- Stiff carrier for the rubber lip that seals one side of a ball bearing.
- Sits in the outer ring, in a seat 55 mm in diameter. The seat's floor is the datum and reaches inward to 52.4 mm.
- A sheet shield presses on its outer face near the rim and must stay tight for the life of the bearing.
- The rubber is moulded on: it covers the inner face out to 49 mm, and the lip starts at 43 mm.
- The inner ring, 40.3 mm across, turns inside it.
- The shield's raised face is 1.65 mm above the datum.
- Load: the lip's contact force, about 8 N in all, and the clamping.
- 100,000 a year; grease, -15 to +80 °C.

The clamp has to stay tight, so it must run steel on steel: rubber in that joint would creep and let the shield loosen. A flat DC01 washer, 0.4 mm thick, does this. At 54.8 mm it drops into the 55 mm seat and rests on 1.2 mm of a ledge 1.3 mm wide.

The bore is 45.2 mm. That keeps the steel well away from the turning ring, and leaves 1.1 mm between its edge and the lip's root, where rubber can wrap round the edge. The face from there out to 49 mm gives the bond its area.

There is no bend, and no hole but the bore, so one stroke of a compound die cuts inside and outside together and keeps them concentric, which the lip needs. The web is 4.8 mm wide, twelve times the thickness, and stays flat. Tumbling takes off the burr, and a phosphate coat gives the rubber a surface to bond to.

The model, in CadQuery:

```python
"""Backing washer."""

import cadquery as cq

SHEET_T, WASHER_D, WASHER_BORE = 0.4, 54.8, 45.2

result = (
    cq.Workplane("XY")
    .circle(WASHER_D / 2)
    .circle(WASHER_BORE / 2)
    .extrude(SHEET_T)
)
```
